The scrubbing rollers of a cleaning robot turn in ball bearings at both ends. This part holds one bearing in a 3 mm stainless side plate. The datum is the plate's outer face on the roller axis.

1. The bearing is a sealed 6001, 12 × 28 × 8 mm. Its inner end must lie 6 mm inward of the datum, where it meets the shaft's shoulder at the driven end.
2. The plate has a 36.1 mm hole and three M3 threads on a 44 mm circle.
3. The 12 mm journal runs on outward. A pulley hub 24 mm across begins 6 mm out.
4. A belt guard leaves 27 mm of radius outside the plate.
5. The roller's bristles begin 5.5 mm behind the plate's inner face.
6. Load: 250 N across the axis at 1,400 rpm.
7. Water and detergent reach it.

The yearly need is 800.

A bearing seat is a round job with one close bore, so it is turned from 6061-T6 bar and anodised against detergent.

The bore is 27.99 mm, a light press for the 28 mm outer ring, and 8 mm deep to take the whole bearing. A lip with a 20 mm opening closes its outer end. The lip covers the outer ring and stays clear of the turning inner ring.

The spigot is 35.8 mm across and fits the plate's hole with 0.3 mm of play. It reaches 6 mm inward, so the bearing meets the shaft's shoulder at the driven end, and stops 2.5 mm short of the bristles.

The flange is 53 mm across and 5 mm thick. It fits inside the guard and leaves 1 mm to the pulley hub. Three 3.4 mm holes take the M3 screws.

At 250 N the seat carries only 250 / (28 × 8) = 1.1 MPa.

The part in CadQuery (millimetres):

```python
"""Bearing housing."""

import cadquery as cq

HOUSING_PCD = 44
HOUSING_R = 13.995  # 28 K7, for a 6001
CHAMFER = 0.4

# A turned section (radius, z), anticlockwise, with its outside corners chamfered.
HOUSING = [
    (HOUSING_R, -6 + CHAMFER),
    (HOUSING_R + CHAMFER, -6),
    (17.9 - CHAMFER, -6),
    (17.9, -6 + CHAMFER),
    (17.9, 0),
    (26.5 - CHAMFER, 0),
    (26.5, CHAMFER),
    (26.5, 5 - CHAMFER),
    (26.5 - CHAMFER, 5),
    (10 + CHAMFER, 5),
    (10, 5 - CHAMFER),
    (10, 2 + CHAMFER),
    (10 + CHAMFER, 2),
    (HOUSING_R, 2),
]


def make_housing():
    return (
        cq.Workplane("XZ")
        .polyline(HOUSING)
        .close()
        .revolve(360, (0, 0), (0, 1))
        .faces(">Z")
        .workplane(origin=(0, 0, 5))
        .polarArray(HOUSING_PCD / 2, 0, 360, 3)
        .hole(3.4, 5)
    )


result = make_housing()
```
